A freezer door's lever turns through 90°. This flat part, screwed under the lever, catches a post on the cabinet and pulls the door against its seal.

Datum: the lever's pivot, lever shut; x to the front, y up.
- The post is 10 mm thick, at x = −56 when shut and 6 mm farther when the lever has to catch it. The seal pulls on it with 509 N.
- The seal must not turn the lever back, and the lever must stay shut even when suction takes the load away.
- The hand pulls at 143 mm, with at most 80 N.
- A fixed 10 mm pin at (0, 27) is there to limit the swing.
- The lever's hub is 22 mm thick. Its bosses for M4 screws are at (15, 29), (−48, 29) and (44, −46).
- A lock bolt, 3 mm thick, swings through at x = 33, from y = 0 to 28.
- Room: x −78 to 56, y −72 to 40, 7 mm thick.
- 2,000 a year.

The post runs in a curved slot. The slot's outer edge closes in from 67 to 61 mm radius, which draws the door in by 6 mm. Its last 18° are concentric with the pivot, so the seal's pull has no lever arm. Friction there costs the hand 509 × 0.12 × 61 / 143 = 26 N, if greased.

To hold without load, the slot's inner edge is a spring tongue, 6 mm deep and about 66 mm long. The post bends its nose aside by 1 mm, and the nose clicks in behind. As a straight beam the root sees 3 × 206,000 × 1 × 3 / 66² = 426 MPa; the curve raises that to an estimated 620 MPa. So the plate is spring steel, 4 mm thick, hardened to 48 HRC. An edge 2 mm behind the tongue stops it from bending too far. I estimate a peak of 69 N at the hand, still to be tested.

An arc slot round the fixed pin ends the swing both ways. The whole outline lies in one plane, so a laser cuts it; only the three screw holes are countersunk afterwards.

The part in FreeCAD (millimetres):

```python
"""Cam plate.

Drawn about the lever's pivot with x to the front and y up, then turned 40 degrees clockwise.
z = 0 is the side away from the lever.
"""

import math
import FreeCAD as App
import Part
from FreeCAD import Vector

POST_R = 56
DRAW_IN = 6
POST = 10
LEVER_SWING = 90
CAM_T = 4
CAM_SCREWS = [(15, 29), (-48, 29), (44, -46)]
TONGUE, CLICK, TONGUE_STOP = 6, 1, 2  # the cam's spring tongue: its depth, how far the post bends it, and the gap to its stop
SLOT_R = POST_R - POST / 2 - 0.6
TONGUE_ROOT = 265
NOSE_ANGLES = (191, 185.5, 180)
STOP_R = 27
STOP_PIN = (10, 12)
LOCK_AT = (54.5, 6, 28)
LOCK_GRIP = 20.2
BOLT_X = LOCK_AT[0] - LOCK_GRIP - 1


def block(x0, x1, y0, y1, z0, z1):
    return Part.makeBox(x1 - x0, y1 - y0, z1 - z0, Vector(x0, y0, z0))


def countersunk(x, y, m):
    """A screw hole with its head at the underside."""
    head = 1.12 * m
    bore = Part.makeCylinder((m + 0.5) / 2, CAM_T, Vector(x, y, 0))
    return bore.fuse(Part.makeCone(head, 0, head, Vector(x, y, 0)))


def polar(r, angle):
    return Vector(r * math.cos(math.radians(angle)), r * math.sin(math.radians(angle)), 0)


def arc(start, middle, end):
    return Part.Arc(start, middle, end).toShape()


def round_arc(r, a0, a1):
    """An arc about the origin."""
    return arc(polar(r, a0), polar(r, (a0 + a1) / 2), polar(r, a1))


def tangent_arc(start, end, tangent):
    """An arc that leaves start along the unit vector tangent."""
    half = (end - start) * 0.5
    along = half / half.Length
    cosine = tangent.dot(along)
    bulge = (tangent - along * cosine) * (half.Length / (1 + cosine))
    return arc(start, start + half + bulge, end)


def plate(edges):
    return Part.Face(Part.Wire(edges)).extrude(Vector(0, 0, CAM_T))


def outline(*corners):
    """A polygonal plate; a third number rounds that corner."""
    points = [Vector(c[0], c[1], 0) for c in corners]
    shape = plate(Part.makePolygon(points + points[:1]).Edges)
    for x, y, r in (c for c in corners if len(c) > 2):
        middle = Vector(x, y, CAM_T / 2)
        shape = shape.makeFillet(r, [e for e in shape.Edges if e.CenterOfMass.distanceToPoint(middle) < 0.01])
    return shape


CAM_TURN = -40  # turns the finished plate, so that its own y runs along its tongue

seat, inner = POST_R + POST / 2, SLOT_R
crest, back, relief = POST_R - POST / 2 + CLICK, inner - TONGUE, inner - TONGUE - TONGUE_STOP
lead_in, peak, tip = NOSE_ANGLES

cam = outline((54, -70, 10), (54, 38, 8), (-76, 38, 8), (-76, -70, 68))

# The post's slot, and the gap that frees the tongue
mouth = Part.makePolygon([polar(seat + DRAW_IN, 252), polar(85, 256), Vector(24, -85, 0), polar(inner, 285)])
nose = arc(polar(inner, lead_in), polar(crest, peak), polar(inner, tip))
foot_r = CAM_T / 2
foot_at = polar(back - foot_r, TONGUE_ROOT)
foot_end = foot_at + polar(foot_r, TONGUE_ROOT + 140)
slot = plate(
    [
        tangent_arc(polar(relief, 179), polar(seat, 179), polar(1, 89)),
        round_arc(seat, 179, 198),
        tangent_arc(polar(seat, 198), polar(seat + DRAW_IN, 252), polar(1, 288)),
    ]
    + mouth.Edges
    + [
        round_arc(inner, 285, lead_in),
        nose,
        tangent_arc(polar(inner, tip), polar(back, tip), nose.tangentAt(nose.LastParameter)),
        round_arc(back, tip, TONGUE_ROOT),
        arc(polar(back, TONGUE_ROOT), foot_at + polar(foot_r, TONGUE_ROOT + 70), foot_end),
        Part.LineSegment(foot_end, polar(relief, 179)).toShape(),
    ]
)
cam = cam.cut(slot)
corners = [
    e
    for e in cam.Edges
    if abs(e.CenterOfMass.z - CAM_T / 2) < 0.01 and abs(e.CenterOfMass.x) < 25 and e.CenterOfMass.y < -back
]
cam = cam.makeFillet(2, corners)

# The stop pin's slot
pin_r = (STOP_PIN[0] + 0.5) / 2
a0, a1 = 90, 90 + LEVER_SWING
stop_slot = plate(
    [
        round_arc(STOP_R + pin_r, a0, a1),
        arc(polar(STOP_R + pin_r, a1), polar(STOP_R, a1) + polar(pin_r, a1 + 90), polar(STOP_R - pin_r, a1)),
        round_arc(STOP_R - pin_r, a1, a0),
        arc(polar(STOP_R - pin_r, a0), polar(STOP_R, a0) + polar(pin_r, a0 - 90), polar(STOP_R + pin_r, a0)),
    ]
)
cam = cam.cut(stop_slot)

cam = cam.cut(Part.makeCylinder(25 / 2, CAM_T))
cam = cam.cut(block(BOLT_X - 2.5, BOLT_X + 2.5, -1, 29, 0, CAM_T))  # the lock's bolt swings through
for x, y in CAM_SCREWS:
    cam = cam.cut(countersunk(x, y, 4))

result = cam.removeSplitter().rotated(Vector(0, 0, 0), Vector(0, 0, 1), CAM_TURN)
Part.show(result)
```
